This cover closes a drone's rear fuselage. Datum: body middle, shelf top; x left, y aft, z up.

- Shelf: M3 threads in nuts beneath it, at x ±39, y 100 and 290.
- Arm roots: 52 mm flanges, axes at y 335, z -1.5.
- Side panels: top edges at x ±61.6, z 0.
- Front cover: ends at y 3.5, deck at z 59.5. A 2 mm foam tape, squeezed to 1.4 mm, seals it to this cover.
- Gimbal, 0.3 kg, axis at y 199: hangs from four 12 mm dampers, M3 on a 50 mm square. Its 40 mm motor rises through the deck. Leads below reach z 54. Its arm, 22 mm wide and 4.6 mm above the deck, must stop 163° either way from aft.
- 1/4-36 antenna sockets: (-59, 214, 45.5), (46, 376, 45.5), and on top at y 124. The first one's 9.2 mm whip must not swing.
- Guarded 12 mm button: (-35, 28).
- Boom on the end face, y 376: M3 at x ±8, z 52.5 and 66.5, and a 9 mm way for its leads at x 0, z 59.5.
- Tail door below z 34.5.
- Rubber plugs close the 6.4 mm screw wells at the deck.
- Rain; 60 a year.

So many fittings on one skin, at 60 a year, call for sintered PA12. Walls are 1.4 mm, the deck's ramp is 1.2 mm, and the end wall is 3 mm because boom and antenna pull on it.

With the deck at z 59.5, the gimbal's base would hang at z 46, among the leads. So the deck ramps up 20 mm between y 50 and 80, and the base clears them.

Water decides several details. A gutter under the front cover's rim catches what passes the seam. A 1.5 mm rim surrounds the 46 mm motor hole. The button's guard ring, 5 mm high, has a drain slot.

An 11 mm post on the deck meets the gimbal's arm at both ends of its travel. A yoke with a 9.7 mm slot holds the side whip. Arches of 27 mm radius clear the arm flanges by 1 mm. The skirt laps the side panels, and four wells lead the screws down to the shelf.

The part in CadQuery (millimetres):

```python
"""Rear cover. The raised box that carries gimbal, antennas and boom; its gutter lies under the front cover's rim.
Here z counts from the ground: the brief's datum, the shelf's top, is at z 287.5."""

from math import cos, radians, sin, sqrt
import cadquery as cq

STATION = 335  # arms before and behind the middle
ARM_Z = 286
BODY_Y = 376  # where head and tail meet the fuselage
BELLY_Z, DECK_Z, BOX_Z, TAIL_Z = 208, 347, 367, 322
DECK_W = 52
WALL, DECK_R, PLAY = 1.4, 8, 0.5
SIDES = (1, -1)
CLEAR = {2: 2.4, 2.2: 2.6, 2.5: 2.9, 3: 3.4, 4: 4.5, 6: 6.6}  # clearance holes by screw size
BOSS_D = 8
KEEL_TOP = 286
NUT_X = 39
POST_Y = (100, 290)
SHELF_T = 1.5
SHELF_Z = KEEL_TOP + SHELF_T
SKIRT_Z, SKIRT_TOP, SKIRT_W = 283, 289, 64
COVER_SPLIT = 4
RAMP_Y = (50, 80)
GUTTER_L = 7.5
GUTTER_T = 1.2
GUTTER_Z = 292
SEAL_GAP = 1.4
ARCH_R, BROW_R, BROW_X = 27, 31, 66
POST_D, WELL_D, WELL_FLOOR = 9, 6.4, 2.5
WALL_RIB = (16, 2.5)
RAIN_RIM_H = 1.5
GIMBAL_Y = 199
DAMPER_PITCH = 50
PAN_HOLE_D = 46
LINK_W = 22
PAN_RANGE = (-163, 163)
PAN_POST = (42, 52, 11)
BOOM_BORE = 9
BOOM_Z = (334, 360)
BOOM_SCREW_X = 8
BOOM_SCREW_Z = (340, 354)
SMA_HOLE = 6.5
SMA_Z = 333
SMA_WALL = 3
SMA_SIDE, SMA_REAR_X = (-59, 214), 46
ANTENNA_SEAT = 7.5
ANTENNA_REACH = 16
ANTENNA_LEAN = 10
YOKE_W, YOKE_H, YOKE_SLOT, YOKE_PRONG = 16, (21, 27), 9.7, 7  # a yoke above the side socket keeps its whip out of the rotors
STUB_Y = 124
SWITCH_AT, SWITCH_D, GUARD_D, GUARD_H = (-35, 28), 12, 18, 5  # main switch amidships in a guard ring, 175 from the nearest blade tip


def across(y):
    """Workplane square to the fuselage: (x, z), facing forward."""
    return cq.Workplane("XZ", origin=(0, y, 0))


def both_sides(half):
    """A right half of corners, and its mirror image."""
    return [*half, *((-u, v) for u, v in reversed(half))]


COVER_SCREWS = [(s * NUT_X, y) for y in POST_Y for s in SIDES]
BOOM_SCREWS = [(s * BOOM_SCREW_X, z) for s in SIDES for z in BOOM_SCREW_Z]
SMA = cq.Location(cq.Plane(origin=(SMA_SIDE[0] + SMA_WALL + 2, SMA_SIDE[1], SMA_Z), xDir=(0, -1, 0), normal=(-1, 0, 0)))
WHIP = SMA * cq.Location(cq.Vector(0, 0, ANTENNA_SEAT), cq.Vector(0, 0, 1), -ANTENNA_LEAN)


def cover_section(y, top, inset=0):
    """A beaded skirt that laps the side panels, leaning walls and a flat deck."""
    w = SKIRT_W - inset * 1.3
    corners = both_sides([
        (w, SKIRT_Z - inset),
        (w, SKIRT_TOP - inset / 2),
        (SKIRT_W - 1.4 - inset, SKIRT_TOP + 2 - inset / 2),
        (DECK_W - inset, top - inset),
    ])
    wire = cq.Wire.makePolygon([cq.Vector(u, v, 0) for u, v in corners], close=True)
    deck = [v for v in wire.Vertices() if v.Center().y > top - inset - 0.1]
    return wire.fillet2D(DECK_R - inset, deck).moved(across(y).plane.location)


def cover_loft(rows, inset=0):
    """A solid through rows (y, top)."""
    return cq.Workplane(obj=cq.Solid.makeLoft([cover_section(y, top, inset) for y, top in rows], True))


def cover_block(y, top, inset, length):
    """A straight length of the cover's section, forward from y."""
    return across(y).add(cover_section(y, top, inset)).toPending().extrude(length)


def cover_layer(y, top, inset, length, low, high):
    """The part of such a length between two heights."""
    layer = across(y).moveTo(0, (low + high) / 2).rect(2 * SKIRT_W, high - low).extrude(length)
    return cover_block(y, top, inset, length).intersect(layer)


# shell with a browed arch over each arm root
half = sqrt(BROW_R**2 - (ARM_Z - SKIRT_Z) ** 2)
brow = (
    cq.Workplane("YZ", origin=(-BROW_X, 0, 0))
    .moveTo(STATION - half, SKIRT_Z)
    .threePointArc((STATION, ARM_Z + BROW_R), (STATION + half, SKIRT_Z))
    .close()
    .extrude(2 * BROW_X)
)
ramp = [(RAMP_Y[0], DECK_Z), (RAMP_Y[1], BOX_Z)]
cover = (
    cover_loft([(COVER_SPLIT, DECK_Z), *ramp, (BODY_Y, BOX_Z)])
    .union(brow)
    .edges("%CIRCLE")
    .edges("<X or >X")
    .fillet(1.5)
    .cut(cover_loft([(COVER_SPLIT - 1, DECK_Z), *ramp, (BODY_Y - SMA_WALL, BOX_Z)], WALL))
    .cut(cq.Workplane("YZ", origin=(-BROW_X, STATION, ARM_Z)).circle(ARCH_R).extrude(2 * BROW_X))
)

# four screw wells
shelf = cq.Workplane("XY", origin=(0, 0, SHELF_Z))
well_floor = cq.Workplane("XY", origin=(0, 0, SHELF_Z + WELL_FLOOR))
cover = (
    cover.union(shelf.pushPoints(COVER_SCREWS).circle(POST_D / 2).extrude(BOX_Z - SHELF_Z))
    .cut(shelf.pushPoints(COVER_SCREWS).circle(CLEAR[3] / 2).extrude(WELL_FLOOR))
    .cut(well_floor.pushPoints(COVER_SCREWS).circle(WELL_D / 2).extrude(BOX_Z - SHELF_Z))
)

# rear wall: open below the tail, with a rib along the opening
cover = cover.cut(cover_layer(BODY_Y, BOX_Z, WALL, SMA_WALL, BELLY_Z, TAIL_Z))
cover = cover.union(cover_layer(BODY_Y, BOX_Z, WALL / 2, WALL_RIB[0], TAIL_Z, TAIL_Z + WALL_RIB[1]))

# gutter: strips over the deck and down both walls
floor = WALL + SEAL_GAP
for y, outer, length in ((COVER_SPLIT + 2, WALL / 2, 2), (COVER_SPLIT, floor, GUTTER_L), (COVER_SPLIT - GUTTER_L + 1, WALL + PLAY, 1)):
    strip = cover_layer(y, DECK_Z, outer, length, GUTTER_Z, BOX_Z)
    cover = cover.union(strip.cut(cover_block(y, DECK_Z, floor + GUTTER_T, length)))

# gimbal: rain rim, pan hole, damper holes and the post that stops the pan arm
near, far, height = PAN_POST
c, s = cos(radians(PAN_RANGE[1])), sin(radians(PAN_RANGE[1]))
flank = [(r * s + LINK_W / 2 * c, GIMBAL_Y + r * c - LINK_W / 2 * s) for r in (near, far)]  # where the pan arm's edge lands
gimbal = cq.Workplane("XY", origin=(0, GIMBAL_Y, BOX_Z))
cover = (
    cover.union(gimbal.circle(PAN_HOLE_D / 2 + WALL).extrude(RAIN_RIM_H))
    .cut(cq.Workplane("XY", origin=(0, GIMBAL_Y, BOX_Z - RAIN_RIM_H)).circle(PAN_HOLE_D / 2).extrude(2 * RAIN_RIM_H))
    .cut(gimbal.rarray(DAMPER_PITCH, DAMPER_PITCH, 2, 2).circle(CLEAR[3] / 2).extrude(-WALL))
    .union(cq.Workplane("XY", origin=(0, 0, BOX_Z)).polyline(both_sides(flank)).close().extrude(height))
)

# the fork that a whip slides into as its plug goes on
w, slot, tip, root = YOKE_W / 2, YOKE_SLOT / 2, ANTENNA_REACH + YOKE_PRONG, -10
slot_end = ANTENNA_REACH - slot
yoke = (
    across(YOKE_H[1])
    .polyline(both_sides([(w, root), (w, tip), (slot + 0.8, tip), (slot, tip - 2), (slot, slot_end)]))
    .close()
    .extrude(YOKE_H[1] - YOKE_H[0])
    .edges("|Y and >Z")
    .edges("<X or >X")
    .fillet(1)
    .edges("|Y")
    .edges(cq.selectors.BoxSelector((-slot - 0.1, YOKE_H[0], slot_end - 0.1), (slot + 0.1, YOKE_H[1], slot_end + 0.1)))
    .fillet(slot - 0.2)
)
stem = cq.Workplane("XY", origin=(0, 0, root)).box(YOKE_W - 2, YOKE_H[1] - 1, 7, centered=(True, False, False))
bracket = cq.Workplane(obj=yoke.union(stem).val().moved(WHIP)).cut(cover_block(BODY_Y, BOX_Z, WALL / 2, BODY_Y))
cover = cover.union(bracket)

# side antenna socket
cover = cover.union(cq.Workplane("YZ", origin=(*SMA_SIDE, SMA_Z)).circle(BOSS_D).extrude(SMA_WALL + 2))
cover = cover.cut(
    cq.Workplane("YZ", origin=(SMA_SIDE[0] - 2 * SMA_WALL, SMA_SIDE[1], SMA_Z)).circle(SMA_HOLE / 2).extrude(4 * SMA_WALL)
)

# top antenna socket
stub = cq.Workplane("XY", origin=(0, STUB_Y, BOX_Z - SMA_WALL))
cover = cover.union(stub.circle(BOSS_D).extrude(SMA_WALL - 1)).cut(stub.circle(SMA_HOLE / 2).extrude(SMA_WALL))

# main switch
under_deck = cq.Workplane("XY", origin=(*SWITCH_AT, DECK_Z - WALL))
on_deck = cq.Workplane("XY", origin=(*SWITCH_AT, DECK_Z))
under_guard = cq.Workplane("XY", origin=(*SWITCH_AT, DECK_Z - SMA_WALL))
cover = (
    cover.union(under_guard.circle(GUARD_D / 2).extrude(SMA_WALL + GUARD_H))
    .cut(under_guard.circle((SWITCH_D + PLAY) / 2).extrude(SMA_WALL))
    .cut(on_deck.circle(GUARD_D / 2 - 1.5).extrude(GUARD_H))
    .cut(on_deck.center(-GUARD_D / 2, 0).rect(GUARD_D, 2).extrude(GUARD_H))  # drain
)

# rear antenna socket and boom
cover = (
    cover.cut(across(BODY_Y).moveTo(SMA_REAR_X, SMA_Z).circle(SMA_HOLE / 2).extrude(SMA_WALL))
    .cut(across(BODY_Y).moveTo(0, sum(BOOM_Z) / 2).circle(BOOM_BORE / 2).extrude(SMA_WALL))
    .cut(across(BODY_Y).pushPoints(BOOM_SCREWS).circle(CLEAR[3] / 2).extrude(SMA_WALL))
)

result = cover
```
